One upright side of an FPV racing quadcopter; left and right shall be one part, 2,000 a year. Points are (x,z) in mm, forward from midway between the two bearings and up from the ground it stands on.

It holds:
- 21 mm flanged bearings at (87,29.5), (−87,49.5), 13 N each
- M2.5 spacer screws at (−102.5,64.5), (−102.5,37.3), (−41,3.3), (82,3.3), (35,19.3), (19.5,52.5)
- a 32.5×16 servo at (−8,53.5), M2 screws at 39×8
- a 10.6×8.5 USB plug at (65,18)
- a 5 mm grommet at (103.5,20.5)
- an M2.5 camera screw, sliding 6 back from (136,32.5)
- the servo's lead, whose 6×3.4 plug comes in through the left side at (27,50)
- a canopy, its skirt lapping the edge by 2.5 from (119,11) round the nose to x −96 on the back

Deck tabs, length×thickness:
- 7×1.5: z 6.5, x −49, 13, 71.5
- 10×1.6: z 35.5, x −52, 0.5, 53
- 6×1.5: z 53.5, x −70, −36.7
- 14×1.5: (−39.5,70.3)
- 10×1.5: (63,55.3), 10° nose-down
- 8×1.6: (−103.5,51), upright

Left tabs are bonded; right ones stay dry. Landing: 60 N.

Bearings and decks only line up if their holes agree, so I rout everything in one set-up from 1.5 mm phenolic laminate. It is cheap, and it does not conduct beside the 1.6 mm circuit boards.

A routed hole is too loose for a press fit, so the seats are 21.05 mm, with room for retaining compound. Slots are 0.2 mm wider than the plain tabs, 0.3 mm wider than the boards, whose thickness varies more, and 1.3 mm longer than either.

Every tab slot has a 0.4 mm chamfer on one face only. The same part serves both sides unturned: on the right that face is inside and leads the dry tabs in, and on the left it is outside and takes adhesive.

Two feet stand under the low spacers. Each has about 5 mm of flat sole, so 30 N gives 4 MPa. Louvres, triangles, arc slots and round holes lighten the rest, and no routed corner is tighter than 0.8 mm. The triangle at (27,50) also lets the servo's plug in, so it must stay open.

CAD program (FreeCAD, mm):

```python
"""Side plate, drawn flat: X is the brief's x and Y its z. The thickness runs up from Z 0, the face with the chamfered slots."""

import math
import FreeCAD as App
import Part
from FreeCAD import Vector

FRONT_AXIS, REAR_AXIS = (87, 29.5), (-87, 49.5)
SERVO_AXIS = (0, 53.5)
PLATE_T = 1.5
TAIL_X, TAIL_TOP, TAIL_BOTTOM = -107, 69.7, 33.3
BROW = (80, 64.5)  # where the long arc of the back meets the arc of the brow
NOSE_CENTRE, NOSE_R = (127.5, 31.5), 18
BROW_SLOPE, CHIN_SLOPE = 24, 13
KEEL_Z = 4.5
STERN = [(-83.5, TAIL_BOTTOM), (-59, KEEL_Z)]  # ends of the slanted edge under the tail
STERN_R, CORNER_R = 12, 3
FEET_X, FOOT_SOLE, FOOT_ROOT = (-41, 82), 8, 15
STANDOFFS = [(-102.5, 64.5), (-102.5, 37.3), (FEET_X[0], 3.3), (FEET_X[1], 3.3), (35, 19.3), (19.5, 52.5)]
STANDOFF_HOLE = 2.7
WINDOW_CENTRE, WINDOW = (-8, SERVO_AXIS[1]), (33, 16.5)
USB_WINDOW_CENTRE, USB_WINDOW = (65, 18), (13, 9)
CUT_R = 0.8  # least inside corner that the router leaves
LOUVRE_W, LOUVRE_H, LOUVRE_LEAN, LOUVRE_PITCH, LOUVRE_R = 4, 7.6, 4.2, 10, 1.1
LOUVRE_ROWS = [(-58, 14, 12), (-68.5, 25.8, 13), (60, 28.2, 2), (-28.5, 37.7, 2), (11, 37.7, 2)]  # first x, z, count
SMALL_CROSS, LARGE_CROSS = ((2, 8.2, 4.2), (1.5, 5.5, 5.2)), ((3.6, 11.5, 5.6), (4, 9.3, 7.2))
SMALL_CROSSES = [(-55, 57.3), (-66.3, 43.7), (-43.7, 43.7)]
LARGE_CROSSES = [(35.5, 50), (63.5, 50)]  # the front shelf's slot takes the last one's upper triangle
SIDE_ANTENNA_HOLE, GROMMET_HOLE = (103.5, 20.5), 5
VENTS = {
    5.5: [(0, 68.5), (34, 65.3), (44.5, 64.5), (55.7, 63.2), (67.5, 61.7), (79.5, 60), (90, 57.8), (99, 53.3), (104.3, 44.7), (114, 43.5),
          (124, 39.5), (107, 32.7), (117, 32.7), (113.5, 24), (124, 26), (79, 12.3), (89.3, 9.5), (99.5, 12), (109.5, 15.5)],
    3.5: [(-43, 62.3), (-37, 62.3), (-31, 62.3), (-40, 57.8), (-34, 57.8), (106.3, 53.5)],
    2.5: [(-55, 38.5), (-19, 69.5), (19, 65.5), (110.2, 52.2), (113.8, 51), (120.7, 48), (128.5, 44.7), (136, 41), (115.5, 16.5), (123.5, 18.5), (131.5, 21.3)],
}
TIE_SLOT_CENTRE, TIE_SLOT = (-10.5, 67.5), (8, 2.4)
CAMERA_PIVOT, CAMERA_TRAVEL = (136, 32.5), 6
ARC_SLOTS = [(REAR_AXIS, -52, 55), (FRONT_AXIS, -28, 22)]  # centre, from and to, in degrees forward of upright
ARC_SLOT_W = 2.6
SLOT_PLAY, BOARD_SLOT_PLAY, SLOT_OVER = 0.2, 0.3, 1.3  # how much wider a slot is than its tab (boards vary by a tenth of their thickness), and how much longer
SLOT_CHAMFER = 0.4  # on one face: inside the right plate it leads the tabs in, outside the left one it takes the adhesive
BOARD_T = 1.6
FLOOR_Z = 6.5
FLOOR_TABS = (-49, 13, 71.5)
FLOOR_TAB = 7
DECK_Z = 35.5
DECK_TABS = (-52, 0.5, 53)
DECK_TAB = 10
SHELF_Z = 53.5
SHELF_TABS = (-70, -36.7)
SHELF_TAB = 6
BRIDGE_CENTRE = (-39.5, 70.3)
BRIDGE_TAB = 14
RAMP_CENTRE = (63, 55.3)
RAMP_SLOPE = 10
RAMP_TAB = 10
TAIL_BOARD_CENTRE = (-103.5, 51)
TAIL_BOARD_TAB = 8
BEARING_D = 21
BEARING_SEAT = BEARING_D + 0.05  # room for retaining compound: a routed hole is too loose a size for a press fit
M2_CLEAR = 2.2
CRANK_R = 14.5
SERVO_HOLES = (39, 8)


def lean(centre, radius, angle):
    """The point at that radius from centre, so many degrees forward of upright."""
    return centre[0] + radius * math.sin(math.radians(angle)), centre[1] + radius * math.cos(math.radians(angle))


def at_corners(solid, points):
    """The upright edges of a flat solid at those points."""
    return [e for e in solid.Edges if any(math.dist((e.CenterOfMass.x, e.CenterOfMass.y), p) < 0.01 for p in points)]


def line(start, end):
    return Part.LineSegment(Vector(*start), Vector(*end))


def arc(start, middle, end):
    return Part.Arc(Vector(*start), Vector(*middle), Vector(*end))


def tangent_arc(start, end, heading):
    """The arc that leaves start with that heading, in radians, and its heading at the end."""
    turn = math.atan2(end[1] - start[1], end[0] - start[0]) - heading  # half of the arc's angle
    reach = math.dist(start, end) / 2 / math.cos(turn / 2)
    middle = start[0] + reach * math.cos(heading + turn / 2), start[1] + reach * math.sin(heading + turn / 2)
    return arc(start, middle, end), heading + 2 * turn


def prism(curves):
    """The closed profile, extruded through the plate's thickness."""
    return Part.Face(Part.Wire([c.toShape() for c in curves])).extrude(Vector(0, 0, PLATE_T))


NOSE_TOP, NOSE_BOTTOM = lean(NOSE_CENTRE, NOSE_R, BROW_SLOPE), lean(NOSE_CENTRE, NOSE_R, 180 - CHIN_SLOPE)


def chin_point(x):
    return x, NOSE_BOTTOM[1] - (NOSE_BOTTOM[0] - x) * math.tan(math.radians(CHIN_SLOPE))


def back_line(chin_x):
    """The edge that the canopy covers: from the chin round the nose to the tail."""
    nose = arc(NOSE_BOTTOM, lean(NOSE_CENTRE, NOSE_R, 90), NOSE_TOP)
    brow, heading = tangent_arc(NOSE_TOP, BROW, math.radians(180 - BROW_SLOPE))
    back, heading = tangent_arc(BROW, (TAIL_X, TAIL_TOP), heading)
    return [line(chin_point(chin_x), NOSE_BOTTOM), nose, brow, back]


def plate_outline():
    keel_end = NOSE_BOTTOM[0] - (NOSE_BOTTOM[1] - KEEL_Z) / math.tan(math.radians(CHIN_SLOPE))
    feet = [(x + dx / 2, z) for x in FEET_X for dx, z in ((-FOOT_ROOT, KEEL_Z), (-FOOT_SOLE, 0), (FOOT_SOLE, 0), (FOOT_ROOT, KEEL_Z))]
    feet[-1] = (keel_end, KEEL_Z)
    tail = [(TAIL_X, TAIL_TOP), (TAIL_X, TAIL_BOTTOM)]
    points = tail + STERN + feet
    outline = prism(back_line(keel_end) + [line(a, b) for a, b in zip(points, points[1:])])
    outline = outline.makeFillet(STERN_R, at_corners(outline, STERN))
    return outline.makeFillet(CORNER_R, at_corners(outline, tail + feet))


def rounded_polygon(points, radius):
    shape = prism([line(a, b) for a, b in zip(points, points[1:] + points[:1])])
    return shape.makeFillet(radius, at_corners(shape, points))


def rounded_rectangle(centre, size, radius):
    x, z = centre
    dx, dz = size[0] / 2, size[1] / 2
    return rounded_polygon([(x - dx, z - dz), (x + dx, z - dz), (x + dx, z + dz), (x - dx, z + dz)], radius)


def slot(centre, length, width, angle=0):
    """A slot with round ends, of that overall length."""
    r = width / 2
    c = length / 2 - r
    shape = prism([line((-c, -r), (c, -r)), arc((c, -r), (c + r, 0), (c, r)), line((c, r), (-c, r)), arc((-c, r), (-c - r, 0), (-c, -r))])
    shape.Placement = App.Placement(Vector(*centre), App.Rotation(Vector(0, 0, 1), angle))
    return shape


def arc_slot(centre, start, end):
    r = ARC_SLOT_W / 2
    inner, outer = [[lean(centre, radius, a) for a in (start, (start + end) / 2, end)] for radius in (CRANK_R - r, CRANK_R + r)]
    start_tip = lean(lean(centre, CRANK_R, start), r, start - 90)
    end_tip = lean(lean(centre, CRANK_R, end), r, end + 90)
    return prism([arc(*outer), arc(outer[2], end_tip, inner[2]), arc(*inner[::-1]), arc(inner[0], start_tip, outer[0])])


def round_hole(centre, diameter):
    return Part.makeCylinder(diameter / 2, PLATE_T, Vector(*centre))


def cross_triangles(centre, sizes):
    """Front, rear, lower and upper triangle of one cross."""
    x, z = centre
    side, upright = sizes
    return ([[(x + s * side[0], z), (x + s * side[1], z - s * side[2]), (x + s * side[1], z + s * side[2])] for s in (1, -1)]
            + [[(x, z + s * upright[0]), (x + s * upright[2], z + s * upright[1]), (x - s * upright[2], z + s * upright[1])] for s in (-1, 1)])


PLATE_SLOT_W, BOARD_SLOT_W = PLATE_T + SLOT_PLAY, BOARD_T + BOARD_SLOT_PLAY
TAB_SLOTS = [  # centre, length of the tab, width, angle
    *[((x, FLOOR_Z), FLOOR_TAB, PLATE_SLOT_W, 0) for x in FLOOR_TABS], *[((x, SHELF_Z), SHELF_TAB, PLATE_SLOT_W, 0) for x in SHELF_TABS],
    (BRIDGE_CENTRE, BRIDGE_TAB, PLATE_SLOT_W, 0), (RAMP_CENTRE, RAMP_TAB, PLATE_SLOT_W, -RAMP_SLOPE),
    *[((x, DECK_Z), DECK_TAB, BOARD_SLOT_W, 0) for x in DECK_TABS], (TAIL_BOARD_CENTRE, TAIL_BOARD_TAB, BOARD_SLOT_W, 90)]
SERVO_SCREWS = [(WINDOW_CENTRE[0] + i * SERVO_HOLES[0] / 2, WINDOW_CENTRE[1] + k * SERVO_HOLES[1] / 2) for i in (-1, 1) for k in (-1, 1)]

outline = plate_outline()
low, high = (LOUVRE_LEAN / 2, -LOUVRE_H / 2), (-LOUVRE_LEAN / 2, LOUVRE_H / 2)
louvre = rounded_polygon([(x + s * LOUVRE_W / 2, z) for (x, z), s in ((low, -1), (low, 1), (high, 1), (high, -1))], LOUVRE_R)
corners = [t for c in SMALL_CROSSES for t in cross_triangles(c, SMALL_CROSS)] + [t for c in LARGE_CROSSES for t in cross_triangles(c, LARGE_CROSS)][:-1]
triangles = [rounded_polygon(t, CUT_R) for t in corners]

# seats, windows and slots
cuts = [round_hole(centre, BEARING_SEAT) for centre in (FRONT_AXIS, REAR_AXIS)]
cuts += [arc_slot(*a) for a in ARC_SLOTS]
cuts += [rounded_rectangle(centre, size, CUT_R) for centre, size in ((WINDOW_CENTRE, WINDOW), (USB_WINDOW_CENTRE, USB_WINDOW))]
cuts += [slot(centre, tab + SLOT_OVER, width, angle) for centre, tab, width, angle in TAB_SLOTS]
cuts.append(slot(TIE_SLOT_CENTRE, *TIE_SLOT))
cuts.append(slot((CAMERA_PIVOT[0] - CAMERA_TRAVEL / 2, CAMERA_PIVOT[1]), CAMERA_TRAVEL + STANDOFF_HOLE, STANDOFF_HOLE))

# louvres and crosses
cuts += [louvre.translated(Vector(x + k * LOUVRE_PITCH, z, 0)) for x, z, count in LOUVRE_ROWS for k in range(count)]
cuts += triangles

# round holes
for d, centres in (*VENTS.items(), (STANDOFF_HOLE, STANDOFFS), (M2_CLEAR, SERVO_SCREWS), (GROMMET_HOLE, [SIDE_ANTENNA_HOLE])):
    cuts += [round_hole(centre, d) for centre in centres]

plate = outline.cut(cuts)
mouths = min(plate.Faces, key=lambda f: f.CenterOfMass.z).Wires
slot_edges = []
for (x, z), *_ in TAB_SLOTS:
    centre = Part.Vertex(x, z, 0)
    slot_edges += min(mouths, key=lambda w: w.distToShape(centre)[0]).Edges
plate = plate.makeChamfer(SLOT_CHAMFER, slot_edges)

result = plate
Part.show(result)
```
